A webbing strap on a folding chair is looped round a leg, and it can be let out to hold the folded legs together. We need the piece that joins its ends and sets its length. The webbing is 20 mm wide and 1 mm thick. One end is sewn round the piece for good; the other is threaded by hand and must hold by friction alone at a pull of 30 N.

It rubs against anodised tube and sits near the ground in mud and rain, so no rust and no sharp edges, please. People will adjust it with cold fingers. One per chair, 50,000 a year.

Friction without moving parts means weaving the strap over and under bars, so the buckle has three: one for the sewn end, one that the threaded end turns back round, and one on which the pull pinches its tail. That makes it a ladder-lock. Acetal suits it, being tough, slippery enough to thread and unable to rust or scratch the tube. It is moulded in one piece without undercuts.

A flat weave over three bars would not hold 30 N. It turns the strap by about 150°; even with a further half turn where the loop pulls back, 330° in all, a friction of 0.25 multiplies the hold on the tail only about four times (e^1.44 = 4.2). So 30 N would need about 7 N on a tail that hangs loose.

The middle bar therefore lies 6.5 mm below the other two. The loaded strap crosses the third bar on top of the tail, and bends there by about 50° on its way down to the middle bar. At 30 N it presses on the tail with 2 × 30 × sin 25° = 25.4 N, and at a friction of 0.25 the tail's two faces hold 2 × 0.25 × 25.4 = 12.7 N. The same friction leaves 30 - 6.3 = 23.7 N in the loaded strap, and the half turn round the middle bar divides that by 2.19 (e^0.785), so only 10.8 N pulls at the tail. It holds with nothing hanging on it, and as both forces grow with the pull, a harder pull doesn't free it.

By this sum it would slip at a friction below 0.23. Against mud and rain the third bar has three small edges, 0.5 mm apart, that bite into the webbing. They aren't counted above, so the first mouldings must be pulled to 30 N with wet, muddy webbing. Both ends must also pull in line: the buckle belongs on the straight run between two legs, flat side inward, not on the bend round a tube. Lifting the third bar away from the legs lets the strap out, even with cold fingers.

The strap's designer is asked to bring the threaded end in from the third bar's side, not past the first bar, where nothing would pinch its tail. It goes over the third bar, down behind the middle one, under it and back up over the third, beneath the loaded strap. From the third bar and back, that takes about 28 mm of webbing.

The bars are 22 mm long between two cheeks, 2 mm over the webbing. The outer two are 3.5 mm wide and 3 mm thick, and the middle one is 4 mm round. The gap between it and the third bar is 4 mm, which passes the webbing folded double.

As the strap turns back round the middle bar, up to 60 N bears on it over 22 mm. That is 165 N·mm as a simple beam and about 26 MPa, less than half of what acetal stands.

The whole buckle is 23.5 by 30 mm and 12 mm high. Its cheeks and outer bars have 0.8 mm rounded edges, which spare both the webbing and the fingers. Only the three biting edges are left crisp, and the cheeks stand 1 mm above them, to keep them off tubes and fingers.

CAD program (FreeCAD, mm):

```python
"""Ladder-lock buckle."""

import FreeCAD as App
import Part
from FreeCAD import Vector

WEBBING = 20
BUCKLE_BAR = 3.5
BUCKLE_T = 3
BUCKLE_W = 30
BUCKLE_PITCH = 9  # of the outer bars, from the origin
MIDDLE_BAR, MIDDLE_X, MIDDLE_Z = 4, 4.5, -6.5  # lowered, so that the loaded strap bends over the third bar
STEP = 0.5
CHEEK = (BUCKLE_W - WEBBING - 2) / 2
CHEEK_SIDE = [(-11.75, 2.5), (11.75, 2.5), (11.75, -2.5), (7.5, -9.5), (1.5, -9.5), (-11.75, -2.5)]

outline = [Vector(x, BUCKLE_W / 2, z) for x, z in CHEEK_SIDE]
cheek = Part.Face(Part.makePolygon(outline + outline[:1])).extrude(Vector(0, -CHEEK, 0))
cheek = cheek.makeFillet(2, [e for e in cheek.Edges if e.BoundBox.YLength > 1])
cheek = cheek.makeFillet(0.8, [e for e in cheek.Edges if e.BoundBox.YLength < 1])

# All bars run 1 mm into the cheeks
bar_length = WEBBING + 4
third_bar = Part.makeBox(
    BUCKLE_BAR, bar_length, BUCKLE_T,
    Vector(BUCKLE_PITCH - BUCKLE_BAR / 2, -bar_length / 2, -BUCKLE_T / 2),
)
third_bar = third_bar.makeFillet(0.8, [e for e in third_bar.Edges if e.BoundBox.YLength > 1])
first_bar = third_bar.translated(Vector(-2 * BUCKLE_PITCH, 0, 0))
middle_bar = Part.makeCylinder(
    MIDDLE_BAR / 2, bar_length, Vector(MIDDLE_X, -bar_length / 2, MIDDLE_Z), Vector(0, 1, 0)
)

# Steps in the third bar's inner upper edge bite into the pinched tail
x, z = BUCKLE_PITCH - BUCKLE_BAR / 2, BUCKLE_T / 2
profile = [
    Vector(px, -BUCKLE_W / 2, pz)
    for px, pz in [
        (x - 1, z - 2 * STEP), (x + STEP, z - 2 * STEP), (x + STEP, z - STEP),
        (x + 2 * STEP, z - STEP), (x + 2 * STEP, z + 1), (x - 1, z + 1),
    ]
]
steps = Part.Face(Part.makePolygon(profile + profile[:1])).extrude(Vector(0, BUCKLE_W, 0))
third_bar = third_bar.cut(steps)

other_cheek = cheek.mirror(Vector(0, 0, 0), Vector(0, 1, 0))
result = cheek.multiFuse([first_bar, middle_bar, third_bar, other_cheek]).removeSplitter()
Part.show(result)
```
